- A finger tips this key to either side to trim a toy aircraft from its remote.
- Datum: middle of the tilt axis, z toward the finger, x along the key.
- Two push switches at x ±3.7: plunger tops at z -0.9, travel 0.35, force 1.6 N. Their springs level the key.
- Opening in the face: 11.1 x 3.4. The outer face lies at z 3.2 in one place of use and z 2.5 in the other.
- Cheeks on both sides of the opening, 1.8 to 2.8 from the middle, with slots 1.56 wide, closed at the top and open to the rear.
- A post, 1.8 dia., ends at z -0.8 under the middle.
- Put in from behind before the switches; no tools or loose pieces.
- 1,000,000 a year.

The slots and the post already form a bearing, so the key only needs its own pins: one ABS moulding, no separate shaft. The pin is 1.4 mm thick and 5.4 mm long. It runs right through under the body, 0.1 mm above the post, so a hard press in the middle ends on the post before the switches reach the end of their travel.

Two rounded feet, 3.7 mm out, just touch the plungers when the key is level. A tilt of 5° moves them 0.32 mm, within the 0.35 mm travel.

The body is 10.2 x 3 mm, which leaves 0.2 mm at each side of the opening and room at the ends for the tilt. With its top 4.6 mm above the tilt axis it stands 1.4 mm proud in one place and 2.1 mm in the other, so one mould serves both. A groove across the top marks the middle, and two sunk triangles point to the ends.

The part in CadQuery (millimetres):

```python
"""Trim rocker. Its origin is the middle of its pins."""

import cadquery as cq

ROCKER_L = 10.2
ROCKER_W = 3
ROCKER_H = 4.6
ROCKER_Z = 6.9
ROCKER_PIN = 1.4
TACT_AT = 3.7
TACT_H = 5
PCB_T = 1

belly, reach = -0.4, ROCKER_Z - PCB_T
outline = cq.Sketch().rect(ROCKER_L, ROCKER_W).vertices().fillet(0.4)
part = (
    cq.Workplane("XY")
    .placeSketch(outline)
    .extrude(ROCKER_H, taper=0.7)
    .faces(">Z")
    .edges()
    .chamfer(0.2)
)
part = part.union(cq.Workplane("XY").placeSketch(outline).extrude(belly))

# The pin runs through under the belly, where it rocks on a post of the rear shell
part = part.union(
    cq.Workplane("XZ").circle(ROCKER_PIN / 2).extrude((ROCKER_W + 2.4) / 2, both=True)
)
tact_z = TACT_H - reach + 0.6
part = part.union(
    cq.Workplane("XZ")
    .pushPoints([(-TACT_AT, tact_z), (TACT_AT, tact_z)])
    .circle(0.6)
    .extrude(1, both=True)
)
part = part.cut(cq.Workplane("XY", origin=(0, 0, ROCKER_H)).box(0.6, ROCKER_W, 0.5))
part = part.cut(
    cq.Workplane("XY", origin=(0, 0, ROCKER_H))
    .polarArray(2.4, 0, 360, 2)
    .polygon(3, 2 * 1.1)
    .extrude(-0.2)
)

result = part
```
